A pallet wrapper steers about an upright pin of 35 mm, which turns in two ball bearings 6007 (35 by 62 by 14). Both sit in one housing with a plain bore of 62, 68 deep. At the top the housing has a lip with a bore of 54, which stops the upper bearing's outer ring; the deck below has a hole of the same size. We need the piece that keeps the bearings apart.

The front wheels push the pin up with about 2 kN. This load enters the lower bearing and has to reach the housing's lip through your part, without touching seals or inner rings. The part doesn't turn. It goes in by hand between the two bearings. The place is dry and closed. 400 a year.

The load runs from one outer ring to the other, so the spacer is a plain sleeve that touches only those. Its length is what the two bearings leave of the bore: 68 - 2 × 14 = 40.

Outside it is 61.8, which lets it drop into the 62 bore by hand. Its own bore is 54, like the housing's lip, so both bear on the same band of the ring and stay off the seal. The pin has 9.5 of air all round.

Between the chamfers its end faces have 527 mm², so 2 kN press them with under 4 N/mm². S235 is ample. Turning gives square, parallel ends, which keep the bearings in line. All edges have a chamfer of 0.5, to clear the rings' corners and to start easily. It is zinc plated.

The model, in CadQuery:

```python
"""Kingpin spacer."""

import cadquery as cq

KINGPIN_SPACER = 40
KINGPIN_SEAT = 62
KINGPIN_LIP = 54


def sleeve_section(inside_d, outside_d, z0, z1, c=0.5):
    a, b = inside_d / 2, outside_d / 2
    return [(a + c, z0), (b - c, z0), (b, z0 + c), (b, z1 - c), (b - c, z1), (a + c, z1), (a, z1 - c), (a, z0 + c)]


SPACER_SECTION = sleeve_section(KINGPIN_LIP, KINGPIN_SEAT - 0.2, 0, KINGPIN_SPACER)

result = (
    cq.Workplane("XZ")
    .polyline(SPACER_SECTION)
    .close()
    .revolve(360, (0, 0, 0), (0, 1, 0))
)
```
